This is the top skin of a quadcopter's box-shaped arm, and it carries two motors that each pull up 6 N; 1,000 are needed a year, for outdoor use. Measured from the craft's centre, with x outward and y along the arm, the motors sit at (88.4, ±88.4) with M3 holes 16 mm apart in x and 19 mm in y, and M3 standoffs stand at (74.4 and 102.4, ±99.9). Upright 2 mm plates below it have tabs: 12 mm long at (81, ±21) along y; 10 mm long, 28 mm apart, about (96, ±64.7) at 62° to x; 12 mm long at (65, ±41.5) along x; and 8 mm long but only 1.3 mm high at x = 60, y = ±10 and ±28. Rigid hooks on the plates at y = ±41.5 reach inward over the deck to x = 85, from posts whose inner faces are at x = 88.

The deck is mostly a carrier of holes and slots in exact places, so I rout it from 2 mm PA6 sheet, which needs no tooling. It lies on its back for cutting, because all tabs enter from the face that looks into the arm.

Each slot is 0.06 mm shorter than its tab, for a thumb press, with a 0.3 mm chamfer at the mouth and reliefs in the corners. The four slots for the 1.3 mm tabs are blind, 1.4 mm deep. A notch at each hook has its floor at x = 87, so the hook covers 2 mm of deck; it is 3 mm wide for a 2 mm hook.

The motor pads are 44 mm across, which takes in the motor holes and both standoffs. A 10.5 mm hole clears the motor's shaft end. Tangent arcs lead from the pads to the arm's middle, and windows between the tab rows save mass. Slots on each side of the plates at y = ±41.5 take cable ties.

The part in CadQuery (millimetres):

```python
"""Upper deck. Lies on its back, as it is cut."""

import math
import cadquery as cq

T = 2  # black nylon sheet. Stock runs up to 0.26 over: it is sorted into lots, and each lot is cut with its thickest reading here
PLAY = 0.05  # slot over the lot's thickest sheet
GRIP = 0.06  # tab over its slot's length: a thumb press between two cut sizes, whatever the sheet's thickness
RELIEF = 0.85  # radius of the reliefs in a slot's corners
MOUTH = 0.3
SHORT_TAB, TAB, LONG_TAB = 8, 10, 12
M3_HOLE = 3.2
SPAN = 250
MOTOR = SPAN / 2 * math.cos(math.radians(45))
PAD_R = 22
SHAFT_HOLE = 10.5
MOTOR_HOLES = (16, 19)  # seat of a 22xx outrunner, M3
TIP_SCREW = (14, 11.5)  # beside and beyond the motor's axis
ARM_POINT = 102
ARM_OUTER = [(104.2, 68), (97.4, 57), (87, 25), (92.5, 8.7), (ARM_POINT, 0)]  # tangent arcs from the pad
ARM_INNER = [(68.8, 79), (70.4, 70.5), (62, 52), (50.5, 42)]
ARM_WAIST = 55.5
NECK_WINDOW = [(69.6, 47.6, 5), (81.6, 47, 5.5), (91.6, 66.2, 5.5), (79, 68.6, 6)]
BODY_WINDOW = [(63.6, 33, 3.5), (67, 12.4, 3.2), (76, 12.4, 3.8), (76, 34.8, 4)]
POINT_WINDOW = [(65.4, 6.2, 4.2), (78, 4.2, 25), (88.5, 0, 1)]
WEB_X, WEB_TAB_Y = 81, 21  # middle web
TIP_WEB_AT, TIP_WEB_ANGLE = (96, 64.7), 62
TIP_TAB_PITCH = 28
INNER_TAB_Y = (10, 28)
BLIND_DEPTH = 1.4
TIE_SLOT, TIE_SLOT_X, TIE_OFFSET = (12.5, 2), 66, 4  # for the ties round the buyer's wires, on each side of the side plate
SIDE_Y = 41.5
HOOK_SEAT = 87
HOOK_NOTCH = 3
SIDE_TAB_X = 65
CROSS_X = 60
SIDES = (1, -1)
QUARTERS = [(sx, sy) for sx in SIDES for sy in SIDES]
TIP_SCREWS = [(MOTOR + s * TIP_SCREW[0], end * (MOTOR + TIP_SCREW[1])) for s, end in QUARTERS]


def flipped(corners, sy=1):
    return [(x, sy * y, r) for x, y, r in corners]


def both_y(half):
    return half + [c for c in flipped(half, sy=-1)[::-1] if c[1]]


def window(corners):
    """What is cut from a plate for a window through the corners, each rounded by its radius."""
    cut = cq.Workplane("XY").polyline([(x, y) for x, y, _ in corners]).close().extrude(T)
    for x, y, r in corners:
        cut = cut.edges(cq.selectors.NearestToPointSelector((x, y, T / 2))).fillet(r)
    return cut


def slot(length):
    """The slot for a tab, along x. Its reliefs go sideways, and leave both end walls whole."""
    x, y = length / 2, (T + PLAY) / 2
    return (
        cq.Workplane("XY", origin=(0, 0, T))
        .moveTo(-x, -y)
        .threePointArc((-x + RELIEF, -y - RELIEF), (-x + 2 * RELIEF, -y))
        .lineTo(x - 2 * RELIEF, -y)
        .threePointArc((x - RELIEF, -y - RELIEF), (x, -y))
        .lineTo(x, y)
        .threePointArc((x - RELIEF, y + RELIEF), (x - 2 * RELIEF, y))
        .lineTo(-x + 2 * RELIEF, y)
        .threePointArc((-x + RELIEF, y + RELIEF), (-x, y))
        .close()
    )


def mortise(tab, depth=T):
    """What is cut from a plate for a tab that is pressed in from its top face: the slot and its chamfer."""
    mouth = (
        cq.Workplane("XY", origin=(0, 0, T))
        .slot2D(tab - GRIP + 2 * MOUTH, T + PLAY + 2 * MOUTH)
        .extrude(-2 * MOUTH, taper=45)
    )
    return slot(tab - GRIP).extrude(-depth).union(mouth)


def place(x, y, angle=0):
    return cq.Location((x, y, 0), (0, 0, 1), angle)


def along_y(x, *ys):
    """The places of slots that run along y, on both sides of the middle."""
    return [place(x, s * y, 90) for y in ys for s in SIDES]


def cut_at(plate, tool, places):
    """The plate, with the tool cut from it at each place."""
    for loc in places:
        plate = plate.cut(tool.val().moved(loc))
    return plate


def arm_outline():
    (x, y) = ARM_INNER[-1]
    edges = [cq.Edge.makeThreePointArc(cq.Vector(x, y), cq.Vector(ARM_WAIST, 0), cq.Vector(x, -y))]
    for s in SIDES:
        edges.append(
            cq.Edge.makeThreePointArc(
                cq.Vector(MOTOR + PAD_R, s * MOTOR),
                cq.Vector(MOTOR, s * (MOTOR + PAD_R)),
                cq.Vector(MOTOR - PAD_R, s * MOTOR),
            )
        )
        for x, points in ((MOTOR + PAD_R, ARM_OUTER), (MOTOR - PAD_R, ARM_INNER)):
            start, heading = cq.Vector(x, s * MOTOR), cq.Vector(0, -s)
            for px, py in points:
                end = cq.Vector(px, s * py)
                arc = cq.Edge.makeTangentArc(start, heading, end)
                edges.append(arc)
                start, heading = end, arc.tangentAt(1)
    return cq.Wire.assembleEdges(edges)


def arm_deck():
    """What both decks of an arm share: outline, windows, tie slots, tip screw holes and the outer webs' slots. The top face looks into the arm."""
    deck = cq.Workplane("XY").newObject([arm_outline()]).toPending().extrude(T)
    deck = deck.cut(window(both_y(POINT_WINDOW)))
    for s in SIDES:
        for corners in (NECK_WINDOW, BODY_WINDOW):
            deck = deck.cut(window(flipped(corners, sy=s)))
    deck = (
        deck.pushPoints([(TIE_SLOT_X, s * SIDE_Y + t * TIE_OFFSET) for s, t in QUARTERS])
        .slot2D(*TIE_SLOT)
        .cutBlind(T)
        .pushPoints(TIP_SCREWS)
        .circle(M3_HOLE / 2)
        .cutBlind(T)
    )
    deck = cut_at(deck, mortise(LONG_TAB), along_y(WEB_X, WEB_TAB_Y))
    tip_tabs = [
        place(TIP_WEB_AT[0], s * TIP_WEB_AT[1], s * TIP_WEB_ANGLE) * place(t * TIP_TAB_PITCH / 2, 0)
        for s, t in QUARTERS
    ]
    return cut_at(deck, mortise(TAB), tip_tabs)


motor_screws = [(MOTOR + t * MOTOR_HOLES[0] / 2, s * MOTOR) for s, t in QUARTERS]
motor_screws += [(MOTOR, s * MOTOR + t * MOTOR_HOLES[1] / 2) for s, t in QUARTERS]

deck = (
    arm_deck()
    .pushPoints([(MOTOR, s * MOTOR) for s in SIDES])
    .circle(SHAFT_HOLE / 2)
    .cutBlind(T)
    .pushPoints(motor_screws)
    .circle(M3_HOLE / 2)
    .cutBlind(T)
)
deck = cut_at(deck, mortise(LONG_TAB), [place(SIDE_TAB_X, s * SIDE_Y) for s in SIDES])
deck = cut_at(deck, mortise(SHORT_TAB, BLIND_DEPTH), along_y(CROSS_X, *INNER_TAB_Y))

notch = (
    cq.Workplane("XY")
    .box(2 * HOOK_NOTCH, HOOK_NOTCH, T, centered=(False, True, False))
    .edges("|Z")
    .fillet(RELIEF)
)
deck = cut_at(deck, notch, [place(HOOK_SEAT, s * SIDE_Y) for s in SIDES])

result = deck
```
